One side of a robot's cabinet needs closing, and the closure also carries two controls. It comes off for service.

Measure heights from the floor and lengths from the wheel axle, rearward positive. The opening runs from −210 to +210 mm between the plastic end shells, and from 285 mm up to the deck's folded edge at 702 mm. Two steel frame legs, each 22 mm wide, stand just inside the ends with their faces in one plane. They have M4 nuts at ±195 mm, at heights of 305, 440, 570 and 690 mm. The main switch has a 22 mm threaded neck and sits at +120 mm, 340 mm up. The brake release, with a 16 mm neck, sits at +160 mm at the same height. Both clamp with a nut from behind.

Staff will shove the robot aside by this face, with up to 150 N in the middle. Customers see it every day. 300 a year.

The frame legs already give a flat seat, so the panel can be a flat sheet with no folds: 2 mm mild steel, laser-cut and powder-coated white. It measures 419 × 416.5 mm, which leaves about 0.5 mm to the shells and to the deck's edge.

The shove sets the thickness. Taken as a strip 416 mm wide between legs 372 mm apart, 150 N gives 150 × 372 / 4 = 14 N m. That is 50 MPa in 2 mm steel, and the panel springs in by about 3 mm. At 1 mm the stress would be 200 MPa, close to yield, and the panel would give over 20 mm.

Eight 4.5 mm holes match the nuts and leave a little play to even out the gaps. The controls get 22.5 and 16.2 mm holes. The corners are rounded by 1.5 mm.

The model, in CadQuery:

```python
"""Right panel."""

import cadquery as cq

DECK_Z = 722
CLEAR = {2.5: 2.9, 3: 3.4, 4: 4.5, 5: 5.5, 6: 6.6, 8: 9}
PANEL_GAP = 1
FLOOR_Z = 285
SHELL_RIM = 210
SKIN_T = 2
DECK_LIP = 20
SIDE_SCREW_Y, SIDE_SCREW_Z = 195, (305, 440, 570, 690)
SWITCH_AT, RELEASE_AT = (120, 340), (160, 340)  # main switch and brake release, on the right side panel

SIDE_HOLES = [(y, z) for y in (-SIDE_SCREW_Y, SIDE_SCREW_Y) for z in SIDE_SCREW_Z]

y = SHELL_RIM - PANEL_GAP / 2
top = DECK_Z - DECK_LIP - PANEL_GAP / 2

panel = (
    cq.Workplane("XY")
    .center(0, (FLOOR_Z + top) / 2)
    .rect(2 * y, top - FLOOR_Z)
    .extrude(SKIN_T)
    .edges("|Z")
    .fillet(1.5)
)

holes = (
    cq.Workplane("XY")
    .pushPoints(SIDE_HOLES)
    .circle(CLEAR[4] / 2)
    .pushPoints([SWITCH_AT])
    .circle(11.25)
    .pushPoints([RELEASE_AT])
    .circle(8.1)
    .extrude(SKIN_T)
)

result = panel.cut(holes)
```
